Keeps the rolling elements in place between the fixed and middle rails of a drawer slide. One design must serve left and right slides, turned end for end: 40,000 a year.

Datum: x inward from the closet panel, y from the cage's middle, z up from the fixed rail's underside.
- Fixed rail: flange at z 15.37 to 17.27, x 30.4 to 42.2, with a wall below it at x 40.3 to 42.2.
- Middle rail: inner faces at x 28.72 and 45.28, roof at z 23.27, lip top at z 9.27.
- Rolling elements: steel rollers 6 × 8 mm and 3 × 5 mm; guide wheels 11.5 mm across, 2.8 mm high, 3.2 mm bore.
- With the drawer open the rails overlap from y -54 to 57, and 200 N acts at y -204.
- Opening stops, 100 N: fixed rail at y -45 (x 42.2 to 44.7, z 3.8 to 13.5); middle rail at y 52 (x 36.5 to 44.5, z 18.8 to 23.3).
- Greased, with household dust.

The load pries the rails apart, so the rollers should stand as far apart as the overlap allows. I make the cage 104 mm long. Four 6 mm rollers at each end lie above the flange, and three at each end lie below it. From the first upper to the last lower roller is 86.8 mm, so the uplift is 200 × 158.6 / 86.8 = 365 N.

Acetal suits it: it snaps, and it runs quietly on steel. The 6 mm rollers sit in 6.2 mm pockets with 5.7 mm mouths, which hold them during assembly. The top plate is 3 mm thick, and teeth from a thin spine separate the lower rollers.

A skirt 2.4 mm thick carries the two upright 3 mm rollers, and its 90 mm length puts its end at the stop at y -45. Two pins carry the guide wheels on the wall's other side. Pockets and windows are cored from above and below, so the mould needs no side slides. The cage is symmetrical end to end, which lets it serve both hands.

CAD program (FreeCAD, mm):

```python
"""Lower cage. Hugs the running flange: rollers in the plate above it, between the teeth below it, and in the skirt beside it."""

import math

import FreeCAD as App
import Part
from FreeCAD import Vector

GAP = 0.2  # running clearance of mouldings
DRAFT = 1
TRAY_Z = 19
RECESS = 13
FLOOR_Z = TRAY_Z + RECESS
ROLLER_D = 6
LOWER_ROLLER_L = 8
SIDE_ROLLER_D, SIDE_ROLLER_L, SIDE_ROLLER_Z = 3, 5, 10.9  # upright, against one face of the cabinet rail's inner wall
GUIDE_D, GUIDE_H, GUIDE_PIN_D = 11.5, 2.8, 3  # upright, under the running flange, against its other face
PLAY, SIDE_PLAY = 0.1, 0.16  # up and down in each stage; from side to side in the lower one
PITCH = 8
CAB_T, MID_T = 1.9, 1.52
DRAWER_T = 1.21
AXIS_X = 37
MID_TOP = FLOOR_Z - DRAWER_T - ROLLER_D
FLANGE_TOP = MID_TOP - MID_T - ROLLER_D
MID_LIP_TOP = FLANGE_TOP - CAB_T - ROLLER_D - PLAY
MID_INSIDE = GUIDE_D + CAB_T + SIDE_ROLLER_D + SIDE_PLAY
SIDE_ROLLER_X = AXIS_X + (MID_INSIDE - SIDE_ROLLER_D - SIDE_PLAY / 2) / 2
GUIDE_X = AXIS_X - (MID_INSIDE - GUIDE_D - SIDE_PLAY / 2) / 2
CAB_W = SIDE_ROLLER_X - (SIDE_ROLLER_D + SIDE_PLAY / 2) / 2
FLANGE_X = CAB_W - 2 * CAB_T - LOWER_ROLLER_L
CAGE_T, END_BAR, RELIEF, NIP = 3, 3.5, 1.5, 0.3  # a pocket's mouth is so much narrower than what snaps into it
LOWER_L = 104
SKIRT_L = 90
SKIRT_T = 2.4
SKIRT_Z = 4
TOP_ROLLERS = [end * (LOWER_L / 2 - END_BAR - (ROLLER_D + GAP) / 2 - i * PITCH) for end in (-1, 1) for i in range(4)]
UNDER_ROLLERS = [end * (max(TOP_ROLLERS) - (i + 0.5) * PITCH) for end in (-1, 1) for i in range(3)]
SIDE_ROLLERS, GUIDES = (-36, 36), (-14, 14)
LOWER_ROLLER_X, TOP_Z, UNDER_Z = FLANGE_X + LOWER_ROLLER_L / 2, FLANGE_TOP + ROLLER_D / 2, MID_LIP_TOP + (ROLLER_D + PLAY) / 2
SPINE_X, TRACK_X = (AXIS_X - MID_INSIDE / 2 + GAP, FLANGE_X - GAP), (FLANGE_X - GAP / 2, FLANGE_X + LOWER_ROLLER_L + GAP / 2)
GUIDE_Z, TOOTH_W, TOOTH_HEAD = UNDER_Z - GUIDE_H / 2, PITCH - ROLLER_D + NIP + GAP, 1.2


def about(middle, size):
    return middle - size / 2, middle + size / 2


def drafted(xs, ys, z, height):
    """A block between two x and two y, which narrows away from z."""
    x, y, g = (xs[1] - xs[0]) / 2, (ys[1] - ys[0]) / 2, growth(height)
    block = Part.makeWedge(-x, 0, -y, g - y, g - x, x, abs(height), y, y - g, x - g)
    block.rotate(Vector(0, 0, 0), Vector(1, 0, 0), math.copysign(90, height))
    block.translate(Vector(sum(xs) / 2, sum(ys) / 2, z))
    return block


def growth(height):
    """How far each side of a core moves out over its height."""
    return abs(height) * math.tan(math.radians(DRAFT / 2))


def core(xs, ys, z, height):
    """A block between two x and two y at z, which widens away from there."""
    g = growth(height)
    return drafted((xs[0] - g, xs[1] + g), (ys[0] - g, ys[1] + g), z + height, -height)


def pocket(d, depth):
    """A snap pocket round the z axis: it wraps round its roller, and is open along x."""
    r, w = (d + GAP) / 2, (d - NIP) / 2
    h = math.sqrt(r**2 - w**2)
    edges = []
    for s in (1, -1):
        mouth = [Vector(s * x, s * y, -depth) for x, y in ((h, w), (r, w), (r, -w), (h, -w))]
        edges += Part.makePolygon(mouth).Edges
        edges.append(Part.Arc(mouth[-1], Vector(0, -s * r, -depth), Vector(-s * h, -s * w, -depth)).toShape())
    return Part.Face(Part.Wire(edges)).extrude(Vector(0, 0, 2 * depth))


def roller_pockets(x, length, ys, z):
    lying = pocket(ROLLER_D, length / 2 - GAP).rotated(Vector(0, 0, 0), Vector(0, 1, 0), 90)
    pockets = [lying.translated(Vector(x, y, z)) for y in ys]
    width = ROLLER_D + 2 * GAP
    for end in about(x, length + GAP - RELIEF):  # the lips end short of the corners
        for y in ys:
            corner = Vector(end - RELIEF / 2, y - width / 2, z - ROLLER_D / 2)
            pockets.append(Part.makeBox(RELIEF, width, ROLLER_D, corner))
    return pockets


def teeth():
    """They stand out from the lower cage's spine, and their heads keep the rollers between them in place."""
    root = SPINE_X[1] - GAP
    spans = [((root, TRACK_X[1]), about(0, TOOTH_W))]
    for y in TOP_ROLLERS:
        spans.append(((root, TRACK_X[1] + TOOTH_HEAD / 2), about(y, TOOTH_W)))
        spans.append(((TRACK_X[1], TRACK_X[1] + TOOTH_HEAD), about(y, PITCH / 2)))
    return spans


def guide_bar(z, height, margin=0):
    """A bar with round ends, which is wider by the margin all round at its top."""
    bottom = GUIDE_PIN_D / 2 + TOOTH_HEAD
    top = bottom + margin
    centre, up = Vector(GUIDE_X, GUIDES[1], z), Vector(0, 0, 1)
    if margin:
        end = Part.makeCone(bottom, top, height, centre, up, 180)
    else:
        end = Part.makeCylinder(bottom, height, centre, up, 180)
    other_end = end.rotated(Vector(GUIDE_X, 0, 0), up, 180)
    corners = [(-bottom, z), (bottom, z), (top, z + height), (-top, z + height), (-bottom, z)]
    section = Part.makePolygon([Vector(GUIDE_X + x, GUIDES[0], h) for x, h in corners])
    middle = Part.Face(section).extrude(Vector(0, GUIDES[1] - GUIDES[0], 0))
    return middle.multiFuse([end, other_end]).removeSplitter()


def lower_windows():
    """Cored from above: the room over the teeth, over the guide rollers' bar and over the outer half of each side roller."""
    height = 2 * ROLLER_D
    windows = guide_bar(GUIDE_Z, height, growth(height))
    windows = windows.cut(drafted(TRACK_X, about(0, TOOTH_W - 2 * GAP), GUIDE_Z, height))
    cores = [core(xs, ys, UNDER_Z + CAGE_T / 2, height) for xs, ys in teeth()]
    for y in SIDE_ROLLERS:
        xs = (SIDE_ROLLER_X, SIDE_ROLLER_X + SKIRT_T)
        cores.append(core(xs, about(y, SIDE_ROLLER_D + 2 * GAP), SIDE_ROLLER_Z, height))
    return windows.multiFuse(cores).removeSplitter()


skirt = about(SIDE_ROLLER_X, SKIRT_T)
plate = (SPINE_X[0], skirt[1]), about(0, LOWER_L)
part = drafted(*plate, TOP_Z, CAGE_T / 2)
blocks = [drafted(*plate, TOP_Z, -CAGE_T / 2)]

# the spine is open at the guide rollers
first, second = [about(y, GUIDE_D + GAP) for y in GUIDES]
spine = [(SPINE_X, ys) for ys in ((-LOWER_L / 2, first[0]), (first[1], second[0]), (second[1], LOWER_L / 2))]
for xs, ys in spine + teeth():
    blocks.append(drafted(xs, ys, TOP_Z, UNDER_Z - CAGE_T / 2 - TOP_Z))

# the skirt's end meets the opening stop
blocks.append(drafted(skirt, about(0, SKIRT_L), TOP_Z, SKIRT_Z - TOP_Z))
part = part.multiFuse(blocks).removeSplitter()
part = part.cut(lower_windows())

pins = [Part.makeCylinder(GUIDE_PIN_D / 2, GUIDE_H, Vector(GUIDE_X, y, GUIDE_Z)) for y in GUIDES]
part = part.multiFuse([guide_bar(GUIDE_Z - TOOTH_HEAD, TOOTH_HEAD)] + pins).removeSplitter()

part = part.cut(roller_pockets(LOWER_ROLLER_X, LOWER_ROLLER_L, TOP_ROLLERS, TOP_Z))
part = part.cut(roller_pockets(LOWER_ROLLER_X, LOWER_ROLLER_L, UNDER_ROLLERS, UNDER_Z))

side_pocket = pocket(SIDE_ROLLER_D, SIDE_ROLLER_L / 2 + GAP / 2)
part = part.cut([side_pocket.translated(Vector(SIDE_ROLLER_X, y, SIDE_ROLLER_Z)) for y in SIDE_ROLLERS])
for y in SIDE_ROLLERS:  # each pocket's inner half is cored from below
    xs = (SIDE_ROLLER_X - SKIRT_T, SIDE_ROLLER_X)
    part = part.cut(core(xs, about(y, SIDE_ROLLER_D + 2 * GAP), SIDE_ROLLER_Z, -SIDE_ROLLER_Z))

result = part.removeSplitter()
Part.show(result)
```
